- Hand grip for the end of a steel handle on a crimping tool; two on each tool, 20,000 a year.
- It goes over a round tube of 20 mm diameter that is parallel for its last 149 mm and has a 0.4 mm chamfer at the end.
- The user pulls and pushes the handle sideways with up to 300 N, and may lean on its end with 600 N, often in wet or muddy gloves, and swings it through 58 degrees at each press.
- The hand must not slide off the end, and the grip must not creep along the tube.
- It meets rain, sunlight and pivot grease.
- The other handle's grip is at least 60 mm away when the tool is closed.

Wet gloves and grease call for a rubber that stands oil and weather, so I mould it in chloroprene, in a two-part mould round a core pin.

The bore is 18.4 mm. Stretched over 20 mm it grows by 1.6 / 18.4 = 9 %, and that squeeze holds the grip in place. A 1 mm countersink starts it on the tube. The bore is 107 mm deep in a 112 mm grip, so 5 mm of rubber closes the end at its middle. The end is domed, which leaves about 3.5 mm over the tube's edge.

At the end a 30 mm knob stops the hand. In front of it the body is about 26 mm across, with 24 staggered rows of 20 diamonds. They are only about 0.4 mm high with 45 degree flanks, so that they strip from the mould, and each lengthwise line of them sits on its own narrow flat. The mouth narrows to 24.5 mm.

The model, in FreeCAD:

```python
"""Grip."""

import math

import FreeCAD as App
import Part
from FreeCAD import Vector

TUBE_END_D = 20
TUBE_L = 251
GRIP_AT, GRIP_L, GRIP_MOUTH_D, GRIP_D = 144, 112, 24.5, 25.8
GRIP_BORE, GRIP_LEAD = TUBE_END_D - 1.6, 1  # 70 Shore A, stretched over the tube
KNOB_D, KNOB_FROM, KNOB_TO, KNOB_R, KNOB_DOME = 30, 98, 101, 4, 4
BAND_D, BAND_FROM, BAND_TO, DIAMOND_ROWS, DIAMONDS_ROUND = 25.2, 14, 96, 24, 20
DIAMOND_L, DIAMOND_W, DIAMOND_H, DIAMOND_FLANK = 6, 3.5, 0.4, 45

Z_AXIS = Vector(0, 0, 1)


def polygon_face(points):
    return Part.Face(Part.makePolygon(points + points[:1]))


def arc(x, z, r, start, end):
    """An arc in the XZ plane about (x, z), angles in radians from +X towards +Z."""
    points = [Vector(x + r * math.cos(a), 0, z + r * math.sin(a)) for a in (start, (start + end) / 2, end)]
    return Part.Arc(*points).toShape()


def diamond_band():
    """The textured length of the grip, still solid."""
    height = 1.5 * DIAMOND_H
    inset = height * math.tan(math.radians(DIAMOND_FLANK))
    top_scale = 1 - inset * 2 * math.hypot(DIAMOND_W, DIAMOND_L) / (DIAMOND_W * DIAMOND_L)
    corners = [(DIAMOND_W / 2, 0), (0, DIAMOND_L / 2), (-DIAMOND_W / 2, 0), (0, -DIAMOND_L / 2)]
    foot_x = BAND_D / 2 - DIAMOND_H / 2
    foot = [Vector(foot_x, y, z) for y, z in corners]
    top = [Vector(foot_x + height, y * top_scale, z * top_scale) for y, z in corners]
    flanks = [polygon_face([foot[i - 1], foot[i], top[i], top[i - 1]]) for i in range(4)]
    diamond = Part.makeSolid(Part.Shell([polygon_face(foot[::-1]), polygon_face(top)] + flanks))

    step = (BAND_TO - BAND_FROM) / (DIAMOND_ROWS + 1)
    # a flat under each line of diamonds
    angles = [math.radians((2 * i + 1) * 90 / DIAMONDS_ROUND) for i in range(2 * DIAMONDS_ROUND)]
    band = polygon_face(
        [Vector(BAND_D / 2 * math.cos(a), BAND_D / 2 * math.sin(a), BAND_FROM) for a in angles]
    ).extrude(Vector(0, 0, BAND_TO - BAND_FROM))
    diamonds = [
        diamond.rotated(Vector(0, 0, 0), Z_AXIS, (row + 2 * i) * 180 / DIAMONDS_ROUND).translated(
            Vector(0, 0, BAND_FROM + row * step)
        )
        for row in range(1, DIAMOND_ROWS + 1)
        for i in range(DIAMONDS_ROUND)
    ]
    return band.fuse(diamonds)


# As moulded; on the tube it swells by about 1 across
mouth = Part.makeCone(GRIP_MOUTH_D / 2, GRIP_D / 2, BAND_FROM)

dome_r = ((KNOB_D / 2) ** 2 + KNOB_DOME**2) / (2 * KNOB_DOME)
dome_z = GRIP_L - dome_r
round_x = KNOB_D / 2 - KNOB_R
round_z = dome_z + math.sqrt((dome_r - KNOB_R) ** 2 - round_x**2)
round_end = math.acos(round_x / (dome_r - KNOB_R))
slope = math.atan2((KNOB_D - GRIP_D) / 2, KNOB_TO - KNOB_FROM)  # from the axis
setback = KNOB_R * math.tan(slope / 2)

# The rounded parts of the knob's outline, from the band up to the top of the dome
arcs = [
    arc(GRIP_D / 2 + KNOB_R, KNOB_FROM - setback, KNOB_R, math.pi, math.pi - slope),
    arc(round_x, KNOB_TO + setback, KNOB_R, -slope, 0),
    arc(round_x, round_z, KNOB_R, 0, round_end),
    arc(0, dome_z, dome_r, round_end, math.pi / 2),
]


def line(start, end):
    return Part.LineSegment(start, end).toShape()


knob_foot = [Vector(0, 0, BAND_TO), Vector(GRIP_D / 2, 0, BAND_TO)]
knob_profile = Part.Wire(
    [
        line(knob_foot[0], knob_foot[1]),
        line(knob_foot[1], arcs[0].valueAt(arcs[0].FirstParameter)),
        arcs[0],
        line(arcs[0].valueAt(arcs[0].LastParameter), arcs[1].valueAt(arcs[1].FirstParameter)),
        arcs[1],
        line(arcs[1].valueAt(arcs[1].LastParameter), arcs[2].valueAt(arcs[2].FirstParameter)),
        arcs[2],
        arcs[3],
        line(Vector(0, 0, GRIP_L), knob_foot[0]),
    ]
)
knob = Part.Face(knob_profile).revolve(Vector(0, 0, 0), Z_AXIS, 360)

bore = Part.makeCylinder(GRIP_BORE / 2, TUBE_L - GRIP_AT)
lead = Part.makeCone(GRIP_BORE / 2 + GRIP_LEAD, GRIP_BORE / 2, GRIP_LEAD)

grip = diamond_band().fuse([mouth, knob]).cut([bore, lead]).removeSplitter()

result = grip
Part.show(result)
```
